This part closes the underside of a cross-shaped outdoor robot body and carries what stands inside; 40 are needed a year. Measured from the body's centre, the surrounding 3 mm walls have inner faces at x ±228 and y ±157 round the middle box, and at y ±273 and x ±99 round two side compartments, with 4 mm inside bends; the x ±99 walls lean outward by 10 degrees going up. Units that take M5 must be held at (104 and 164, 45), (104 and 164, -35), (105 and 165, ±123), (±55, ±70) and (±88, ±71.5). Each side compartment holds 12.6 kg of batteries on bars centred at y ±185, and bumps reach 3 g. Spray and mud hit the underside, and no water may get in.

The floor has to be tight and join four thin walls, so it is one flat plate of 5052, which welds well, laser-cut to the cross.

It lies inside the walls. Its outer corners have a 5 mm radius, to clear the 4 mm bends, and its inner corners 0.5 mm. The edges are cut square, so along the leaning walls it touches at the underside and opens by 1.1 mm at the top; the seam is welded from below.

At 6 mm thickness strength is no concern. A pack at 3 g presses with 371 N, 28 mm outside the middle box; even without help from the side walls, that is about 9 MPa across the 198 mm arm.

The sixteen holes are 5 mm, for flush M5 studs that are pressed in. Every unit is thus fixed from above and no screw passes through to the wet side. The studs' heads do lie on that side, and pressing alone does not make them watertight: each needs a smear of polyurethane sealant over it from below, once the body is welded and coated.

CAD program (FreeCAD, mm):

```python
"""Floor."""

import math
import FreeCAD as App
import Part
from FreeCAD import Vector

SHEET, PLATE, BEND_R = 3, 6, 4
FLOOR_Z = 150
END_X, WAIST_Y, SIDE_Y = 231, 160, 276
SIDE_FOOT, SLOPE = 102, 10  # a side compartment's half length at the floor; the lean of its end walls
PILLARS = [(a * 55, b * 70) for a in (-1, 1) for b in (-1, 1)]
RELAY_AT, DIODE_AT, FUSE_AT, FOOT_HOLES = (134, 45), (134, -35), (135, 123), 60
LANE_Y = 86
CLIP_X = 88
CLIP_HOLE_AT = 14.5
CORNERS = {"front left": (-1, -1), "front right": (-1, 1), "rear left": (1, -1), "rear right": (1, 1)}
QUADRANTS = list(CORNERS.values())
SIDES = (-1, 1)


def side_half(z, inside=False):
    """Half the length of a side compartment at that height."""
    return SIDE_FOOT + (z - FLOOR_Z) * math.tan(math.radians(SLOPE)) - inside * SHEET / math.cos(math.radians(SLOPE))


FLOOR_UNITS = [RELAY_AT, DIODE_AT, *((FUSE_AT[0], sy * FUSE_AT[1]) for sy in SIDES)]
FOOT_STUDS = [(x + s * FOOT_HOLES / 2, y) for x, y in FLOOR_UNITS for s in SIDES]
CLIP_STUDS = [(sx * CLIP_X, sy * (LANE_Y - CLIP_HOLE_AT)) for sx, sy in QUADRANTS]
FLOOR_STUDS = FOOT_STUDS + PILLARS + CLIP_STUDS


def cross(inset, half, corner, nook, thickness):
    """The body's plan, as a plate of that thickness."""
    x, waist, side = END_X - inset, WAIST_Y - inset, SIDE_Y - inset
    plate = Part.makeBox(2 * x, 2 * waist, thickness, Vector(-x, -waist, 0))
    plate = plate.fuse(Part.makeBox(2 * half, 2 * side, thickness, Vector(-half, -side, 0))).removeSplitter()

    def uprights(shape):
        return [(e, e.CenterOfMass) for e in shape.Edges if abs(e.CenterOfMass.z - thickness / 2) < 0.01]

    plate = plate.makeFillet(nook, [e for e, c in uprights(plate) if abs(c.x) < half + 1 and abs(c.y) < WAIST_Y + 1])
    return plate.makeFillet(corner, [e for e, c in uprights(plate) if abs(c.x) > x - 1 or abs(c.y) > side - 1])


floor = cross(SHEET, side_half(FLOOR_Z, inside=True), BEND_R + 1, 0.5, PLATE)
floor = floor.cut([Part.makeCylinder(5 / 2, PLATE + 2, Vector(x, y, -1)) for x, y in FLOOR_STUDS])

result = floor
Part.show(result)
```
